- The palm-side cover of an adult-size robotic hand. Objects press on it with up to 70 N.
- Datum: centre of the wrist plate's top. x right, y back, z up.
- Behind it, the frame's front face is at y = 11. Four 2.2 mm tapping screws come 7.2 mm past that face, at (x, z) = (9, 60), (32, 59), (−25.5, 55) and (−17, 13).
- The back cover meets it at y = 9. At the thumb (x > 0, z 10 to 43) it comes forward to y = −2.
- Four knuckles, 10 mm wide, stand through the top. Pins are at (24, 83.5), (3, 98), (−17.3, 91) and (−38.5, 80), leaning 6°, 1°, −2° and −8° to the right.
- The thumb's mount swings 120° about an axis through (20, −6, 20.5), rising 50° to the left.
- The thumb's drive lies behind the cover on the same axis: a 14 mm gearhead ends 48.5 mm up from that point, a 12 mm motor at 65.5 mm, and its 10 mm encoder at 69.5 mm.
- Tendon sheaths, 1.3 mm wide, come up through the wrist plate at (x, y) = (13, 1), (2.5, 4.5), (−6, 4.5) and (−10, −3). The thumb's comes from outside, under its mount, and circles the mount's axis as it swings.
- Two M3 flange screws have their heads on the wrist plate at (x, y) = (±20.5, −20.5), 5.5 mm wide and 3 mm high.
- Two 2.4 mm cables leave at (−33, 9, 5.5).
- Palm width at most 105 mm. Ten a year.

A palm is curved everywhere, and ten a year won't pay for a mould. Printed PA12 gives the free shape, with the screw bosses built in.

The skin is 1.5 mm thick. The 70 N goes through four 5.6 mm bosses that run from the skin back to the frame's face. With the pilot hole taken out, each has 22 mm² of section, so the pressure is 0.8 MPa if they share the load evenly, and 3.1 MPa if one takes it all. How far the skin bends between them needs a test: the thumb's gearhead and motor lie only 0.9 mm behind it, and past that it leans on them. The pilots are 1.7 mm wide and 9 mm deep, so the screws cut their own thread and don't bottom.

The top is closed between the knuckles, with 0.4 mm of room on each side of them. The thumb's opening follows its 120° sweep and has rounded corners. A 2.5 mm floor stiffens the open wrist end. For the heads of the two flange screws, 6.1 mm notches go through the band round the foot, and the left one on into the skin, up to z = 3.3. With the band alone notched, the skin would stand 2.66 mm from the left screw's centre, and the head's radius is 2.75 mm. The notch takes up to 0.39 mm off the skin there, and each head has 0.3 mm of room beside and above it. The seam keeps a 0.3 mm gap to the back cover, and the cable slot is split across it, so the cables are laid in, not threaded.

The model, in build123d:

```python
"""Front shell."""

import functools
import math
from bisect import bisect
from collections import namedtuple
from itertools import accumulate
from build123d import *

NECK = 9  # the cuts round the knuckles start this far below their pins
KNUCKLE_NECK = 9.5
TANG_T = 6.2
TANG_SUNK = 1.2
CARRIER_R = 18
Digit = namedtuple("Digit", "x z fan pose bay")
DIGITS = {
    "index": Digit(24, 83.5, 6, (44, 12, 38), 342),
    "middle": Digit(3, 98, 1, (88, 88, 26), 54),
    "ring": Digit(-17.3, 91, -2, (84, 84, 62), 126),
    "little": Digit(-38.5, 80, -8, (88, 88, 84), 198),
    "thumb": Digit(20, 20.5, 0, (12, 12, 12), 270),  # x, z: a point on the axis that the thumb's mount swings about
}
FINGERS = ("index", "middle", "ring", "little")
KNUCKLE_Y, THUMB_Y = 6, -6
THUMB_RISE, THUMB_SWING, THUMB_RANGE = 50, 61, 120
POST_R = 29
POST_ANGLES = (45, 135, 225, 315)
FRAME_Y = KNUCKLE_Y + TANG_T - TANG_SUNK
PALM = [(-12, -30, 29, -20, 19, 3, 3), (3, -31, 28.5, -20, 19, 3, 3), (10, -39.5, 28, -20, 19.5, 3, 4), (17, -49, 28, -20, 20, 3, 5),
        (26, -49, 28, -19.7, 20.5, 3, 6), (39, -49, 28.5, -18, 21, 3, 6), (48, -48.5, 38, -16.5, 21, 3, 6), (57, -48.5, 44, -15.5, 21, 3, 6),
        (70, -48, 43, -15, 21, 3, 6), (86, -47, 41, -13, 20.5, 3, 6), (108, -46, 38, -11, 19.5, 3, 6)]
PALM_WIDEST, SHELL_SEAM, SEAM_GAP, SHELL_WALL, CREST_Y = 4, 9, 0.3, 1.5, 16.2
PALM_TOP = [(-55, 67), (-31, 70.8), (-27, 80.3), (-9.5, 80.8), (-6, 87.7), (11.5, 87.5), (13.5, 74.2), (31, 72.3), (50, 64)]
CREST_TOP = [(-55, 84.5), (-39, 87), (-31.5, 90.5), (-28, 99), (-15, 103.3), (0.5, 105.5), (20, 103.3), (31, 99), (38, 69), (50, 64)]
CREST_ROUND = 6
FOOT_RIM, FOOT_RIM_H, FOOT_RIM_NOTCH = (-31.7, 29.2, -20.7, 19.7, 3, 3), 2.2, (6.1, 3.3)  # the band round the shells' foot; the notch for a flange screw's head: width and top
SHELL_SCREWS = [(9, 60), (32, 59), (-25.5, 55), (-17, 13)]
BOSS_D = 5.6
BOSS_PILOT = 1.7
BOSS_PILOT_L = 9
KNUCKLE_GAP, KNUCKLE_LEAD_GAP = (-5.4, 5.4, -7.8, 6.8), (-7, -4.5, 5, 11)  # the opening round a knuckle, and for its lead
THUMB_GAP, THUMB_GAP_W, THUMB_GAP_SILL = (-9.8, 9.4), 9.4, 4  # the opening that the thumb's mount swings in
TONGUE_Y = -2
TONGUE_Z = (10, 43)
SHELL_FLOOR, SHELL_FLOOR_T = [(-40, -30), (40, -30), (40, 8), (19.5, 8), (19.5, -7, 4), (-40, -7)], 2.5
SHEATH_NOTCH = (10, 7)  # room for the thumb's sheath as it circles the axis
LEAD_EXIT, LEAD_EXIT_SIZE = (-33, SHELL_SEAM, 5.5), (7, 3.4)


def polar(r, angle):
    return r * math.cos(math.radians(angle)), r * math.sin(math.radians(angle))


def side(y, x=0):
    """The x-z plane at y, with its origin at x; it faces -y."""
    return Plane((x, y, 0), (1, 0, 0), (0, -1, 0))


def level(z):
    return Plane.XY.offset(z)


def outline(plane, corners):
    """A closed outline; a corner with a third number is rounded to that radius."""
    area = sum(a[0] * b[1] - a[1] * b[0] for a, b in zip(corners, [*corners[1:], corners[0]]))
    with BuildSketch(plane) as sketch:
        Polygon(*[c[:2] for c in corners[::1 if area > 0 else -1]], align=None)
        for x, y, radius in (c for c in corners if len(c) > 2 and c[2]):
            fillet(sketch.vertices().sort_by_distance((x, y, 0))[0], radius)
    return sketch.sketch


def oblong(plane, x0, x1, y0, y1, radius=0):
    return outline(plane, [(x0, y0, radius), (x1, y0, radius), (x1, y1, radius), (x0, y1, radius)])


def discs(plane, d, centres=((0, 0),)):
    with BuildSketch(plane) as sketch:
        with Locations(*centres):
            Circle(d / 2)
    return sketch.sketch


def slots(plane, size, places):
    """Round-ended slots, size[0] wide and size[1] long, each across its radius, at (radius, angle)."""
    with BuildSketch(plane) as sketch:
        for radius, angle in places:
            with Locations(polar(radius, angle)):
                SlotOverall(size[1], size[0], rotation=angle + 90)
    return sketch.sketch


def cut(sketch, depth, both=False):
    extrude(sketch, amount=depth, both=both, mode=Mode.SUBTRACT)


THUMB_AXIS = Vector(-math.cos(math.radians(THUMB_RISE)), 0, math.sin(math.radians(THUMB_RISE)))
THUMB_OUT = Vector(THUMB_AXIS.Z, 0, -THUMB_AXIS.X)
THUMB_PLANE = Plane((DIGITS["thumb"].x, THUMB_Y, DIGITS["thumb"].z), THUMB_OUT, THUMB_AXIS)


def knuckle_place(name):
    digit = DIGITS[name]
    if name == "thumb":
        return THUMB_PLANE.location * Rot(0, 0, -THUMB_SWING) * Rot(180, 0, 0) * Pos(CARRIER_R, 0, 0)
    return Pos(digit.x, KNUCKLE_Y, digit.z) * Rot(0, digit.fan, 0) * Plane((0, 0, 0), (0, 0, 1), (0, 1, 0)).location


def point(place, x=0, y=0, z=0):
    return (place * Pos(x, y, z)).position


def heading(place, x=0, y=0, z=0):
    return (point(place, x, y, z) - place.position).normalized()


def palm_section(z, left, right, front, back, full_front, full_back):
    """Two half superellipses that meet at the palm's widest line."""
    middle, half, edges = (left + right) / 2, (right - left) / 2, []
    for deep, power in ((front - PALM_WIDEST, full_front), (back - PALM_WIDEST, full_back)):
        turns = [k * math.pi / 400 for k in range(401)]
        rise = [abs(math.sin(t)) ** (2 / power) if 0 < k < 400 else 0 for k, t in enumerate(turns)]
        fine = [Vector(middle + half * math.copysign(abs(math.cos(t)) ** (2 / power), math.cos(t)), PALM_WIDEST + deep * r, z) for t, r in zip(turns, rise)]
        run = [0, *accumulate((b - a).length for a, b in zip(fine, fine[1:]))]
        spots = [(bisect(run, s := run[-1] * k / 14) - 1, s) for k in range(1, 14)]
        points = [fine[0], *(fine[i] + (fine[i + 1] - fine[i]) * ((s - run[i]) / (run[i + 1] - run[i])) for i, s in spots), fine[-1]]
        ways = [Vector(0, way * deep, 0).normalized() * (run[-1] / 14) for way in (1, -1)]
        edges.append(Edge.make_spline(points, ways, parameters=list(range(15)), scale=False))
    return Wire(edges)


def even(rows, count=30):
    """Rows at even steps, on curves that pass through the given ones and never overshoot them."""
    steps = [math.hypot(b[0] - a[0], max(abs(v - u) for u, v in zip(a[1:5], b[1:5]))) for a, b in zip(rows, rows[1:])]
    rates = [[(v - u) / h for u, v in zip(a, b)] for a, b, h in zip(rows, rows[1:], steps)]
    slopes = [rates[0], *([2 * p * q / (p + q) if p * q > 0 else 0 for p, q in zip(a, b)] for a, b in zip(rates, rates[1:])), rates[-1]]
    out = []
    for i in range(count):
        s, k = i * sum(steps) / (count - 1), 0
        while k < len(steps) - 1 and s > steps[k]:
            s, k = s - steps[k], k + 1
        t, h = s / steps[k], steps[k]
        out.append([(1 + 2 * t) * (1 - t) ** 2 * a + t * (1 - t) ** 2 * h * p + t * t * (3 - 2 * t) * b + t * t * (t - 1) * h * q
                    for a, b, p, q in zip(rows[k], rows[k + 1], slopes[k], slopes[k + 1])])
    return out


@functools.cache
def palm_body(wall=0.0):
    """The palm's skin as one solid, or the room that lies a wall inside it."""
    rows = even(PALM)
    if wall:
        near = [(rows[max(k - 1, 0)], rows[min(k + 1, len(rows) - 1)]) for k in range(len(rows))]
        rows = [[r[0], *(r[i] + wall * math.hypot(1, (b[i] - a[i]) / (b[0] - a[0])) * (1 if i % 2 else -1) for i in range(1, 5)), *r[5:]]
                for r, (a, b) in zip(rows, near)]
        rows[0][0] -= 0.5
        rows[-1][0] += 0.5
    return Solid.make_loft([palm_section(*row) for row in rows])


@functools.cache
def palm_shell():
    """Both shells in one: the hollow skin, closed between the knuckles, with the crest that rises behind them."""
    inner_top = [(x + SHELL_WALL * (0.8 if x < 0 else -0.8), z - SHELL_WALL) for x, z in PALM_TOP]
    reach, gap = 45, THUMB_GAP_W
    far = Vector(reach, -gap).rotate(Axis.Z, -THUMB_RANGE)
    with BuildPart() as room:
        add(palm_body(SHELL_WALL))
        cut(outline(side(0), [*PALM_TOP, *inner_top[::-1]]), 40, both=True)
    with BuildPart() as rim:
        extrude(Face(palm_section(0, *FOOT_RIM)), amount=SEAM_GAP + FOOT_RIM_H, dir=(0, 0, 1))
    with BuildPart() as part:
        add(palm_body())
        add(rim.part)
        add(room.part, mode=Mode.SUBTRACT)
        split(bisect_by=level(SEAM_GAP))
        cut(discs(Plane.XY, FOOT_RIM_NOTCH[0], FRONT_POSTS), FOOT_RIM_NOTCH[1])  # through the band and, at the left, into the skin
        cut(outline(side(CREST_Y), [*PALM_TOP, (50, 120), (-55, 120)]), 60)
        cut(outline(side(0), [CREST_TOP[0], *[(*c, CREST_ROUND) for c in CREST_TOP[1:-2]], (38, 69.5), (50, 65), (50, 120), (-55, 120)]), 40, both=True)
        swing = [(reach, gap), (-gap / math.tan(math.radians(THUMB_RANGE / 2)), gap), (far.X, far.Y), (reach, -reach)]
        with BuildPart(mode=Mode.SUBTRACT) as opening:
            extrude(outline(THUMB_PLANE.offset(THUMB_GAP[0]), swing), amount=THUMB_GAP[1] - THUMB_GAP[0])
            fillet(opening.edges(), 2.5)
            split(bisect_by=level(THUMB_GAP_SILL))
        cut(discs(THUMB_PLANE.offset(THUMB_GAP[0] + 1), SHEATH_NOTCH[0]), -SHEATH_NOTCH[1] - 1)
        for name in FINGERS:
            place = knuckle_place(name)
            for way in (KNUCKLE_GAP, KNUCKLE_LEAD_GAP):
                cut(oblong(Plane(point(place, -NECK), heading(place, y=1), heading(place, x=1)), *way, 0.5), -KNUCKLE_NECK / 2)
        cut(slots(Plane(LEAD_EXIT, (1, 0, -1), (1, 0, 1)), LEAD_EXIT_SIZE[::-1], [(0, 0)]), 6, both=True)
    return part.part


def behind_seam(gap):
    """All that belongs to the back shell; a tongue of it reaches forward to the thumb's opening."""
    with BuildPart() as part:
        extrude(oblong(side(SHELL_SEAM - gap), -60, 60, -20, 120), amount=-20)
        extrude(oblong(side(TONGUE_Y - gap), 0, 60, TONGUE_Z[0] - gap, TONGUE_Z[1] + gap), amount=-20)
    return part.part


POSTS = [polar(POST_R, a) for a in POST_ANGLES]
FRONT_POSTS = POSTS[2:]

with BuildPart() as bosses:
    extrude(discs(side(FRAME_Y), BOSS_D, SHELL_SCREWS), amount=40)
    extrude(outline(level(SEAM_GAP), SHELL_FLOOR), amount=SHELL_FLOOR_T)
    add(palm_body(SHELL_WALL / 2), mode=Mode.INTERSECT)
with BuildPart() as part:
    add(palm_shell())
    add(behind_seam(SEAM_GAP / 2), mode=Mode.SUBTRACT)
    add(bosses.part)
    cut(discs(side(FRAME_Y), BOSS_PILOT, SHELL_SCREWS), BOSS_PILOT_L)

result = part.part
```
